The tilting camera of a small drone turns between two cheeks, and this is the removable front half of the left one. From the tilt axis, with x measured outward from the camera's middle, the camera's side is at x = 11.7 and its 5.6 mm trunnion ends at x = 13.2. The fixed rear half is a half disc of 8.8 mm radius between x = 12 and 17.4; it meets this piece in the upright plane through the axis. It offers a pilot hole for a 1.7 mm screw at x = 15.2, 5.6 mm above the axis, and a 1.75 mm hole, 2.4 mm deep, 6 mm below it. A servo horn and its screw fill the axis out to x = 17.1. The rear half's slotted wall, to which the horn is screwed, is 5.2 mm high, centred on the axis, between x = 14.8 and 15.9, and reaches 2 mm forward of the joint plane. The camera weighs 6 g and tilts through 90° at 60° a second. The piece is in full view on the nose, and 60,000 are wanted yearly.

Splitting the cheek through the tilt axis lets the camera be laid in from the front, and it turns the bearing into two open half bores that need no side core. The cover is moulded in ABS with 1.2 mm walls, save the end, which is 1.8 mm thick behind its raised face.

Its half bore is 5.85 mm across, 0.25 mm over the trunnion. One screw from the front closes the bearing, sunk in a 3.6 mm well, and a 1.5 mm peg below the axis keeps the cover from turning about that screw. The peg stands on two crossed ribs, one from the side wall to the end disc and one down into the rim. They are 0.6 mm thick at the joint plane and 0.7 mm at the root, about 0.6 of the wall, which is the usual limit against sink marks. A solid 3 mm boss would run into the 1.2 mm rim and leave a sink mark in full view; at the joint plane it would also stop 0.09 mm short of the rim, a gap too thin for mould steel. The peg is the ribs' crossing, carried on 2 mm past the joint plane and trimmed to 1.5 mm across; a round peg would overhang the ribs and lock the mould's core in.

The end disc is left whole, not halved. It starts at x = 17.5, just outside the rear half, and hides the joint from the side. Inside it, the room clears the horn's screw by 0.4 mm. A raised face brings the cheek out to x = 19.3. The side faces lean by 0.6° so that the cover leaves its mould. A shallow groove runs round the rim.

CAD program (FreeCAD, mm):

```python
"""Cheek cover left."""

import math
import FreeCAD as App
import Part
from FreeCAD import Vector

WALL = 1.2
DRAFT = 1.0
FINE_DRAFT = 0.6
RUNNING = 0.25
CLEAR_D = 2.0
WELL_D = 3.8
WELL_BOSS_D = 5.8
TRUNNION_D = 5.6
CHEEK_IN, CHEEK_OUT, CHEEK_R, CHEEK_WELL, CHEEK_PEG = 12, 19.3, 8.8, (15.2, 5.6), (15.2, -6)


def slope(angle):
    return math.tan(math.radians(angle))


def oblong(x0, x1, y0, y1):
    return [(x0, y0), (x1, y0), (x1, y1), (x0, y1)]


def outline(points, z=0.0):
    """A closed wire through corners (x, y) at height z."""
    return Part.makePolygon([Vector(x, y, z) for x, y in [*points, points[0]]])


def slab(points, z0, z1):
    """An outline drawn from z0 to z1."""
    return Part.Face(outline(points, z0)).extrude(Vector(0, 0, z1 - z0))


def rib(x0, x1, y0, y1, z0, z1, draft=FINE_DRAFT):
    """An oblong drawn from z0 to z1, widening by the draft on its way."""
    grow = abs(z1 - z0) * slope(draft)
    return Part.makeLoft([outline(oblong(x0, x1, y0, y1), z0),
                          outline(oblong(x0 - grow, x1 + grow, y0 - grow, y1 + grow), z1)], True, True)


def peg(x, y, z0, z1, d, draft=DRAFT):
    """A round boss or core pin, d across at z0, narrowing toward z1."""
    base, direction, height = Vector(x, y, z0), Vector(0, 0, z1 - z0), abs(z1 - z0)
    if draft:
        return Part.makeCone(d / 2, d / 2 - height * slope(draft), height, base, direction)
    return Part.makeCylinder(d / 2, height, base, direction)


def fore(shape):
    """Stands a shape up: its y becomes the height and its z points forward."""
    return shape.rotated(Vector(0, 0, 0), Vector(1, 0, 0), 90)


def sideways(shape):
    """Lays a shape on the tilt axis: its z becomes x, its x becomes y."""
    return shape.rotated(Vector(0, 0, 0), Vector(1, 1, 1), 120)


def spun(profile):
    """A solid of revolution about z from a profile (radius, z)."""
    wire = Part.makePolygon([Vector(r, 0, z) for r, z in [*profile, profile[0]]])
    return Part.Face(wire).revolve(Vector(0, 0, 0), Vector(0, 0, 1), 360)


def axle(x0, x1, d):
    return sideways(peg(0, 0, x0, x1, d, 0))


def cheek_disc(x0, x1, r, draft=0.6):
    """A disc on the tilt axis whose faces have draft toward front and rear."""
    lean = 10 * slope(draft)
    return axle(x0 - 1, x1 + 1, 2 * r).common(
        slab([(x0, 0), (x0 + lean, -10), (x1 - lean, -10), (x1, 0), (x1 - lean, 10), (x0 + lean, 10)], -10, 10))


def make_cheek_cover_left():
    """Front half of a cheek with its whole end disc; the screw in its well closes the camera's bearing."""
    (wx, wz), (px, pz), rim = CHEEK_WELL, CHEEK_PEG, CHEEK_OUT - 0.7
    cover = cheek_disc(CHEEK_IN, rim, CHEEK_R).cut(
        slab([(0, 0), (rim - 1.1, 0), (rim - 1, 10), (0, 10)], -10, 10))
    face = sideways(spun([(0, rim - 0.5), (CHEEK_R - 0.7, rim - 0.5), (CHEEK_R - 0.7, rim + 0.3),
                          (CHEEK_R - 1.2, CHEEK_OUT + 0.1), (0, CHEEK_OUT + 0.1)]))
    cover = cover.fuse(face.common(cheek_disc(CHEEK_IN, CHEEK_OUT, 10))).removeSplitter()
    # The peg stands on two crossed ribs; cutting the room round them trims it to their crossing
    cover = cover.fuse(fore(peg(px, pz, 0.5, -2, 1.5, 0))).removeSplitter()
    ribs = [fore(rib(*plan, -3, 9))
            for plan in ((CHEEK_IN, rim, pz - 0.27, pz + 0.27), (px - 0.27, px + 0.27, -CHEEK_R, pz + 1))]
    room = cheek_disc(CHEEK_IN + WALL, rim - 1.1, CHEEK_R - WALL)
    room = room.cut([fore(peg(wx, wz, -1, 9, WELL_BOSS_D - 0.2, -FINE_DRAFT)), *ribs])
    cover = cover.cut(room).removeSplitter()
    cover = cover.cut([
        axle(0, CHEEK_IN + WALL + 0.3, TRUNNION_D + RUNNING),
        fore(peg(wx, wz, -1, 3, CLEAR_D, 0)),
        fore(peg(wx, wz, WALL, 10, WELL_D - 0.2, -DRAFT)),
        sideways(spun([(CHEEK_R - 0.25, wx), (CHEEK_R + 0.2, wx - 0.35), (CHEEK_R + 0.2, wx + 0.35)])),
    ])
    return cover.removeSplitter()


result = make_cheek_cover_left()
Part.show(result)
```
